- Cross frame near the rear of a UAV's pod. It stiffens the shell and holds back a floating connector carrier.
- Datum: pod axis; x sideways, z up.
- Shell inside, at the frame's rear face: lower arc radius 50.4 centred at z -10.4, upper arc radius 48.4 centred at z 12.4, straight flanks between. The shell narrows aft.
- Two 6 x 6 mm rails pass at x ±38.45, z -32.2, and are bonded in. They are channels with 1.2 mm walls, open inward, and end at the rear face. The drawer that slides in them stops 8 mm ahead of this frame.
- The carrier passes through: 68 x 18 mm centred at z -22, with arms 86 x 12 mm centred at z -19. It floats 0.5 mm each way.
- Its tabs, 10 x 20 mm at x ±38, z -19, press on the rear face with 70 N in all.
- Electronics 72 mm wide pass above z -8, with cooling air.
- A 4 mm hose passes at x 22, z -50.
- Damp air. 20 a year.

Everything here is a flat outline with holes, so I laser-cut it from 4 mm plywood and varnish it against damp. The edge is cut square to the rear face's size, 0.15 mm inside the shell. The front then has a little more room for glue, since the shell widens forward.

The rail seats are 6.3 mm square. The carrier's opening follows its stepped outline with 0.5 mm all round, so the tabs still overlap wood by at least 3 mm below the arms. Above the carrier the opening is 75 mm wide and leaves a rim of about 7.6 mm at the top, enough for the electronics and the air.

A slot of 54 x 12 mm at z -48 passes the hose. Its ends leave a rim of only 1.2 mm, which the bonded shell has to back. The weakest place is the wall between each rail seat and the carrier's opening, only 0.8 mm thick and 2.45 mm high. The rail bonded into the seat is open toward it, and backs only half of that height with the edge of its upper flange. So the last 4 mm of each rail's channel must be filled with thickened epoxy, right up to the wall.

The model, in CadQuery:

```python
"""Dock frame."""

import math
import cadquery as cq

SIDES = (1, -1)  # left, right
BOND = 0.15  # glue line against a formed, sintered or laser-cut face
BOND_FIT = 2 * BOND  # on the diameter of a sintered or laser-cut seat
PLAY = 0.5  # across what slides in a sintered or laser-cut slot
POD_R, POD_WALL = 62, 1.2
TAPER_Y = 520
STERN_Y = 760
KEEL_R, CROWN_R = 16, 7  # foot and top of the stern
FRAME_T = 4
DOCK_Y = 630
HOSE_AT = (22, -50)
TRAY_Z = -31
TRAY_T = 3
TRAY_W = 80
DOCK_Z = -22
DOCK_PLAY = 0.5
CARRIER = (68, 18)
CARRIER_ARMS = (86, 12)
GUIDE_Z = DOCK_Z + (CARRIER[1] - CARRIER_ARMS[1]) / 2
RAIL = 6
RAIL_WALL = 1.2
RAIL_X, RAIL_Z = (TRAY_W + PLAY) / 2 + RAIL_WALL, TRAY_Z - TRAY_T - RAIL_WALL + RAIL / 2  # the middle of its back
BOARD = (72, 74)


def polar(radius, degrees):
    return radius * math.cos(math.radians(degrees)), radius * math.sin(math.radians(degrees))


def pod_radii(y, inset=0.0):
    """Radius and centre height of the belly's and of the back's arc: the round pod closes to an upright wedge."""
    share = max(0, (y - TAPER_Y) / (STERN_Y - TAPER_Y)) ** 2
    belly, back = (POD_R + (r - POD_R) * share for r in (KEEL_R, CROWN_R))
    return (belly - inset, belly - POD_R), (back - inset, POD_R - back)


FLANK_LEAN = math.degrees(math.asin((KEEL_R - CROWN_R) / (2 * POD_R - KEEL_R - CROWN_R)))


def pod_section(y, inset):
    (belly, low), (back, high) = pod_radii(y, inset)
    (x0, z0), (x1, z1) = polar(belly, FLANK_LEAN), polar(back, FLANK_LEAN)
    return (
        cq.Workplane("XZ")
        .moveTo(-x0, low + z0)
        .threePointArc((0, low - belly), (x0, low + z0))
        .lineTo(x1, high + z1)
        .threePointArc((0, high + back), (-x1, high + z1))
        .close()
    )


def rail_seats():
    """Both rails are threaded through this frame and those ahead of it before the shell closes, and so line them up."""
    return (
        cq.Workplane("XZ")
        .pushPoints([(side * (RAIL_X - RAIL / 2), RAIL_Z) for side in SIDES])
        .rect(RAIL + BOND_FIT, RAIL + BOND_FIT)
    )


def carrier_outline(play, size, z):
    return cq.Workplane("XZ").center(0, z).rect(size[0] + 2 * play, size[1] + 2 * play)


# for the cooling air and the rear of the boards
opening = (
    pod_section(DOCK_Y + FRAME_T, 9)
    .extrude(-FRAME_T)
    .intersect(
        cq.Workplane("XZ")
        .center(0, GUIDE_Z + POD_R)
        .rect(BOARD[0] + 3, 2 * POD_R)
        .extrude(-FRAME_T)
    )
)

frame = (
    pod_section(DOCK_Y + FRAME_T, POD_WALL + BOND)
    .extrude(-FRAME_T)
    .cut(opening)
    .cut(rail_seats().extrude(-FRAME_T))
    .cut(carrier_outline(DOCK_PLAY, CARRIER, DOCK_Z).extrude(-FRAME_T))
    .cut(carrier_outline(DOCK_PLAY, CARRIER_ARMS, GUIDE_Z).extrude(-FRAME_T))
    .cut(cq.Workplane("XZ").center(0, HOSE_AT[1] + 2).slot2D(54, 12).extrude(-FRAME_T))
)

result = frame
```
